Design the foot of a floor-mounted welding robot; 150 a year. Datum: floor and vertical axis, x forward.

- Floor: four M16 anchors on a 300 square; footprint within 500 × 400.
- Slewing reducer: its fixed output, 150 diameter, stands at height 186, with nine M10 on 120 and an 8 mm dowel 60 behind the axis. Its turning case is 182 across down to 192, with screw heads down to 212 inside radius 111. The turret's skirt ends at 218.
- Cable sleeve on the axis: 78 flange seated at 176, 52 spigot, four M4 on 66.
- Connector panel, 210 × 136, upright at x = −240, centred at height 75, on six M5 in two rows 120 apart, 97 between screws. A 34 mm harness runs from it to the sleeve and must be reachable.
- Stop pin, 22 diameter, 127 behind the axis: 7.7 kN sideways at height 230. It must be free to bend sideways in an overrun.
- Grease outlet in the reducer's fixed output, at x = −10, y = 64: old grease must drain to the outside.
- Small parts: the harness clamp's bracket, hung inside at height 169 from two M6 at x = −88, y = −60 and −26; the zero mark of the slewing axis (J1), on two M4 24 apart at x = 141, height 197; the encoder battery on top of the connector box, its board on four M3, 40 × 64, about x = −192, y = −10, and its cover on two M4 at x = −192, y = ±65.

Loads from above: 1.2 kN m tilting, 980 N m twist. Dust and spatter.

The loads are modest for a body this wide: 1.2 kN m on a shell of 142 mm radius and 9 mm wall gives about 2 MPa. Stiffness and cost therefore decide, and cast iron from a sand mould serves both at 150 a year.

The casting is open below, so one core forms the drum and the connector box behind it, and the harness can be reached from underneath before the base is set down. Walls carry 1.1° to 1.5° of draft.

The deck is 12 thick and rises to a boss, where a recess 4 deep centres the reducer. The dowel's slot is radial, so it clocks the reducer without fighting the recess. A trough round the boss gives the turning screw heads room.

The stop pin sits 40 deep in a 46 mm boss. Above the socket a slot lets it bend sideways. The feet form a diagonal cross, 20 thick, that reaches out to the four anchors. With the arm out over a corner, one anchor sees about 1.2 / 0.424 = 2.83 kN.

The anchors' spot faces are 32 across, as a standard M16 washer is 30 and can't seat in 28. The M10 jacking holes beside them are at x = ±125, which leaves 4 of metal between hole and spot face; at ±130 the spot face would cut 1 into the thread.

The model, in build123d:

```python
"""Base."""

import functools
import math
from collections import namedtuple
from build123d import *

def ring(count, pcd, start=0, centre=(0, 0)):
    """Spots evenly spaced on a bolt circle."""
    turns = [math.radians(start + 360 * k / count) for k in range(count)]
    return [(centre[0] + pcd / 2 * math.cos(t), centre[1] + pcd / 2 * math.sin(t)) for t in turns]


def grid(firsts, seconds):
    return [(p, q) for p in firsts for q in seconds]


def shifted(spots, by):
    return [(p + by[0], q + by[1]) for p, q in spots]


CENTRE = (0, 0)
LEAD_IN = 0.5  # chamfer of bores and spigots
STOCK = 3  # on cast faces that are machined
DRAFT = 1.5
PITCH = {3: 0.5, 4: 0.7, 5: 0.8, 6: 1, 8: 1.25, 10: 1.5, 12: 1.75, 14: 2, 25: 1.5, 30: 1.5, 33: 2, 36: 2, 50: 3}
CLEAR = {3: 3.4, 4: 4.5, 5: 5.5, 6: 6.6, 8: 9, 10: 11, 12: 13.5, 14: 15.5, 25: 25.5, 30: 30.5}
HUB_DOWEL = (8, 16)
DOWEL_SLIDE = 1  # a dowel that only clocks lies in a slot so much longer than wide, which points at the recess's centre
HUB_REGISTER = 4
Reducer = namedtuple("Reducer", "bought flange_d flange spigot_d spigot body_d body out_d out foot count pcd screw out_spots out_screw thread dowel dowel_spot bore bore_end grams")
J1_GEAR = Reducer("cycloidal reducer 50C, hollow, with centre gear, 32.54 to 1, 490 N m", 222, 20, 182, 14, 182, 48, 150, 54, -10, 12, 208, 8, ring(9, 120), 10, 22, HUB_DOWEL, (-60, 0), 60, 54, (6200, 8400, 1100))
PORT_D = 6.5  # of a grease way through an output
BASE_R, BASE_TOP, BASE_WALL = 147, 215, 9
FOOT_SQUARE, FOOT_HIGH, FOOT_WIDE = 340, 20, 76
ANCHORS, JACKS = grid([-150, 150], [-150, 150]), grid([-125, 125], [-150, 150])  # for M16 anchors, and M10 clear of their spot faces
DECK_UNDER, DECK_TOP, DECK_BOSS_R, DECK_BOSS_TOP = 169, 181, 83, 190
J1_OUT_Z = DECK_BOSS_TOP - HUB_REGISTER
BOX_BACK, BOX_HALF, BOX_TOP, BOX_WALL = -240, 110, 150, 8  # connector box
PANEL_Z = 75
WINDOW = (176, 106)
PANEL_SPOTS = grid([-97, 0, 97], [PANEL_Z - 60, PANEL_Z + 60])
BATTERY_X = -192
BATTERY_SPOTS = grid([0], [-65, 65])
BATTERY_LEAD = (-10, 46)
BOARD_SPOT = (0, -10)
BOARD_HOLES = grid([-20, 20], [-32, 32])
MARK_X, MARK_Z, MARK, MARK_PITCH = 141, 197, (38, 22, 10), 24  # zero mark of J1
TROUGH_DRAINS = ring(2, 224, 70)
J1_DRAIN, DRAIN_Z, DRAIN_RIB = (-10, 64), 172, (17, 162)  # old grease leaves under the reducer, by a gallery in a rib (width, underside)
J1_BUFFER, STOP_PIN, STOP_BOSS = (-127, 0), (22, 156, 241), (46, 199)  # under the skirt: diameter, foot and top; its boss's diameter and top
STOP_MOUTH = 196
STOP_ROOM = (24, 16)
SLEEVE_FLANGE = (78, 5)
SLEEVE_SEAT = 176
SLEEVE_FOOT = 160
SLEEVE_SPIGOT = 52
SLEEVE_SPOTS = ring(4, 66, 45)
GRIP_SPOTS = grid([-88], [-60, -26])


def point(axis, level, spot=CENTRE):
    p, q = spot
    return Vector({"X": (level, p, q), "Y": (p, level, q), "Z": (p, q, level)}[axis])


def on(axis, level, spot=CENTRE, way=1, turn=0):
    """The place whose z runs along an axis of the link."""
    return Location(Plane(point(axis, level, spot), x_dir=(0, 1, 0) if axis == "X" else (1, 0, 0), z_dir=point(axis, way))) * Rot(0, 0, turn)


def rod(axis, d, start, end, spots=(CENTRE,), mode=Mode.ADD):
    with Locations(*[on(axis, (start + end) / 2, spot) for spot in spots]):
        Cylinder(d / 2, abs(end - start), mode=mode)


def cone(axis, d_start, d_end, start, end, spots=(CENTRE,), mode=Mode.ADD):
    with Locations(*[on(axis, (start + end) / 2, spot, math.copysign(1, end - start)) for spot in spots]):
        Cone(d_start / 2, d_end / 2, abs(end - start), mode=mode)


def block(x, y, z, mode=Mode.ADD):
    with Locations((sum(x) / 2, sum(y) / 2, sum(z) / 2)):
        Box(abs(x[1] - x[0]), abs(y[1] - y[0]), abs(z[1] - z[0]), mode=mode)


def seat(axis, d, mouth, floor, spot=CENTRE):
    """A bore that centres something, with its lead-in."""
    rod(axis, d, mouth, floor, [spot], Mode.SUBTRACT)
    cone(axis, d + 2 * LEAD_IN, d, mouth, mouth + math.copysign(LEAD_IN, floor - mouth), [spot], Mode.SUBTRACT)


def outline(corners, plane=Plane.XY):
    """A polygon; a corner's third number rounds it."""
    with BuildSketch(plane) as sketch:
        Polygon(*[corner[:2] for corner in corners], align=None)
        for corner in corners:
            if len(corner) > 2:
                fillet(sketch.vertices().sort_by_distance((*corner[:2], 0))[0], corner[2])
    return sketch.sketch


def oblong(p, q, r, plane=Plane.XY):
    return outline([(p[0], q[0], r), (p[1], q[0], r), (p[1], q[1], r), (p[0], q[1], r)], plane)


Holes = namedtuple("Holes", "kind d axis start end spots through")


def drilled(d, axis, start, end, spots):
    return Holes("drill", d, axis, start, end, spots, True)


def sunk(d, axis, start, end, spots):
    """A counterbore or spot face."""
    return Holes("sink", d, axis, start, end, spots, False)


def tapped(d, axis, start, end, spots, through=False):
    return Holes("tap", d, axis, start, end, spots, through)


def core_size(d, kind="tap"):
    """The drill that goes before a tap or a reamer."""
    return round(d - (PITCH[d] if kind == "tap" else 0.2) + 0.01, 1)


def core_depth(holes):
    return abs(holes.end - holes.start) + (2.5 * PITCH[holes.d] if holes.kind == "tap" else 1)


def cut(*groups):
    for holes in groups:
        rod(holes.axis, holes.d, holes.start, holes.end, holes.spots, Mode.SUBTRACT)
        if holes.kind in ("tap", "ream") and not holes.through:
            floor = holes.start + math.copysign(core_depth(holes), holes.end - holes.start)
            rod(holes.axis, core_size(holes.d, holes.kind), holes.end, floor, holes.spots, Mode.SUBTRACT)


DowelSlot = namedtuple("DowelSlot", "d axis start end spot pivot slide", defaults=[DOWEL_SLIDE])


def hub_slot(gear, axis, face, centre=CENTRE, way=-1, slide=DOWEL_SLIDE):
    """In the link, for the dowel of a reducer's output; way points into the metal."""
    d, length = gear.dowel
    return DowelSlot(d, axis, face, face + way * (length / 2 + 1), *shifted([gear.dowel_spot], centre), centre, slide)


def slot_outline(slot):
    at, pivot = (point(slot.axis, slot.start, spot) for spot in (slot.spot, slot.pivot))
    with BuildSketch(Plane(at, x_dir=pivot - at, z_dir=point(slot.axis, slot.end - slot.start))) as sketch:
        SlotCenterToCenter(slot.slide, slot.d)
    return sketch.sketch


def cut_slots(*slots):
    for slot in slots:
        extrude(slot_outline(slot), abs(slot.end - slot.start), mode=Mode.SUBTRACT)


J1_HEAD_Z, STOP_HEAD_Z = DECK_UNDER + 2, BOX_TOP - BOX_WALL + 2
BASE_HOLES = [
    drilled(18, "Z", 0, FOOT_HIGH, ANCHORS), tapped(10, "Z", 0, FOOT_HIGH, JACKS, True), sunk(32, "Z", FOOT_HIGH, FOOT_HIGH - 2, ANCHORS),  # for washers of 30
    drilled(CLEAR[10], "Z", J1_OUT_Z, DECK_UNDER, J1_GEAR.out_spots), sunk(20, "Z", DECK_UNDER, J1_HEAD_Z, J1_GEAR.out_spots),
    tapped(4, "Z", SLEEVE_SEAT, SLEEVE_SEAT - 8, SLEEVE_SPOTS), drilled(CLEAR[6], "Z", DECK_TOP, DECK_UNDER, TROUGH_DRAINS),
    tapped(5, "X", BOX_BACK, BOX_BACK + 8, PANEL_SPOTS), tapped(4, "X", MARK_X, MARK_X - 12, grid([-MARK_PITCH / 2, MARK_PITCH / 2], [MARK_Z]), True),
    tapped(6, "Z", DECK_TOP, DECK_UNDER, GRIP_SPOTS, True),
    sunk(STOP_PIN[0], "Z", STOP_MOUTH, STOP_PIN[1], [J1_BUFFER]), drilled(CLEAR[8], "Z", STOP_PIN[1], STOP_HEAD_Z, [J1_BUFFER]), sunk(20, "Z", BOX_TOP - BOX_WALL, STOP_HEAD_Z, [J1_BUFFER]),
    sunk(PORT_D, "Z", J1_OUT_Z, DRAIN_Z, [J1_DRAIN]), drilled(core_size(10), "Y", MARK_X, J1_DRAIN[1] - 4, [(J1_DRAIN[0], DRAIN_Z)]), tapped(10, "Y", MARK_X, MARK_X - 14, [(J1_DRAIN[0], DRAIN_Z)], True),
    *[tapped(d, "Z", BOX_TOP, BOX_TOP - BOX_WALL, shifted(spots, (BATTERY_X, 0)), True) for d, spots in ((3, shifted(BOARD_HOLES, BOARD_SPOT)), (4, BATTERY_SPOTS))],
    drilled(12, "Z", BOX_TOP, BOX_TOP - BOX_WALL, shifted([BATTERY_LEAD], (BATTERY_X, 0)))]
BASE_SLOT = hub_slot(J1_GEAR, "Z", J1_OUT_Z)


@functools.cache
def base_casting():
    """Open below, and parted at its foot."""
    lean = (BASE_TOP + 2 * STOCK) * math.tan(math.radians(1.1))
    inner, half = BASE_R - BASE_WALL, FOOT_SQUARE / 2
    with BuildPart() as base:
        cone("Z", 2 * BASE_R, 2 * (BASE_R - lean), -STOCK, BASE_TOP + STOCK)
        with BuildSketch(Plane.XY.offset(-STOCK)):
            Rectangle(2 * FOOT_SQUARE, FOOT_WIDE, rotation=45)
            Rectangle(2 * FOOT_SQUARE, FOOT_WIDE, rotation=-45)
            with Locations((-half, 0)):  # the rear feet run into the connector box
                Rectangle(FOOT_WIDE / 2 - 8, 2 * BOX_HALF + FOOT_WIDE)
            Rectangle(FOOT_SQUARE, FOOT_SQUARE, mode=Mode.INTERSECT)
            fillet([v for v in vertices() if max(abs(v.X), abs(v.Y)) > half - 1], 16)
        extrude(amount=FOOT_HIGH + STOCK, taper=2)
        fillet([edge for edge in base.edges(Select.NEW) if edge.center().Z > 0], 4)
        with BuildPart() as box:
            extrude(oblong((BOX_BACK - 2 * STOCK, -60), (-BOX_HALF - STOCK, BOX_HALF + STOCK), 10, Plane.XY.offset(-STOCK)), BOX_TOP + STOCK, taper=1.1)
            fillet(box.edges().group_by(Axis.Z)[-1], 4)
        with BuildPart(mode=Mode.SUBTRACT) as room:
            cone("Z", 2 * inner, 2 * (inner - lean), -STOCK, DECK_UNDER)
            fillet(room.edges().group_by(Axis.Z)[-1], 8)
            cone("Z", SLEEVE_FLANGE[0] + 12, SLEEVE_FLANGE[0] + 18, SLEEVE_FOOT + 2, DECK_UNDER, mode=Mode.SUBTRACT)  # boss for the sleeve
        with BuildPart(mode=Mode.SUBTRACT) as tunnel:
            inside = BOX_HALF + STOCK - BOX_WALL
            extrude(oblong((BOX_BACK + 12, -60), (-inside, inside), 12, Plane.XY.offset(-STOCK)), BOX_TOP + STOCK - BOX_WALL, taper=DRAFT)
            fillet(tunnel.edges().group_by(Axis.Z)[-1], 5)
        with BuildSketch(Plane.XZ):  # trough under the reducer's screws
            add(outline([(DECK_BOSS_R + 1, DECK_TOP, 4), (inner - lean - 3, DECK_TOP, 6), (inner - lean - 1, BASE_TOP + STOCK), (0, BASE_TOP + STOCK),
                         (0, DECK_BOSS_TOP + STOCK), (DECK_BOSS_R, DECK_BOSS_TOP + STOCK)]))
        revolve(axis=Axis.Z, mode=Mode.SUBTRACT)
        cone("Z", STOP_BOSS[0] + 3, STOP_BOSS[0], BOX_TOP - BOX_WALL, STOP_BOSS[1], [J1_BUFFER])
        (x, y), (wide, low) = J1_DRAIN, DRAIN_RIB
        extrude(oblong((x - wide / 2, x + wide / 2), (y - 12, inner + 2), 4, Plane.XY.offset(low)), DECK_UNDER - low + 1, taper=-3)
    return base.part


def base_window():
    """Cored, behind the connector panel."""
    with BuildPart() as window:
        extrude(oblong((-WINDOW[0] / 2, WINDOW[0] / 2), (PANEL_Z - WINDOW[1] / 2, PANEL_Z + WINDOW[1] / 2), 11, Plane.YZ.offset(BOX_BACK + 20)), -30, taper=DRAFT)
    return window.part


def stop_room():
    with BuildSketch(Plane.XY.offset(STOP_MOUTH)) as room:
        with Locations(J1_BUFFER):
            SlotCenterToCenter(STOP_ROOM[1], STOP_ROOM[0], rotation=90)
    return room.sketch


far = 2 * FOOT_SQUARE
with BuildPart() as base:
    add(base_casting())
    rod("Z", far, -STOCK, 0, mode=Mode.SUBTRACT)
    rod("Z", far, BASE_TOP, BASE_TOP + STOCK, mode=Mode.SUBTRACT)
    rod("Z", 2 * DECK_BOSS_R + 10, DECK_BOSS_TOP, BASE_TOP, mode=Mode.SUBTRACT)
    seat("Z", J1_GEAR.out_d, DECK_BOSS_TOP, J1_OUT_Z)
    rod("Z", SLEEVE_FLANGE[0] + 2, J1_OUT_Z, SLEEVE_SEAT, mode=Mode.SUBTRACT)
    seat("Z", SLEEVE_SPIGOT, SLEEVE_SEAT, SLEEVE_FOOT)
    block((MARK_X, far), (-50, 50), (MARK_Z - MARK[1] / 2 - 1, BASE_TOP), Mode.SUBTRACT)
    block((-50, 50), (MARK_X, far), (DRAIN_RIB[1], BASE_TOP), Mode.SUBTRACT)
    extrude(stop_room(), BASE_TOP - STOP_MOUTH, mode=Mode.SUBTRACT)
    block((-far, BOX_BACK), (-BOX_HALF - 10, BOX_HALF + 10), (0, BOX_TOP + 1), Mode.SUBTRACT)
    add(base_window(), mode=Mode.SUBTRACT)
    cut(*BASE_HOLES)
    cut_slots(BASE_SLOT)

result = base.part
```
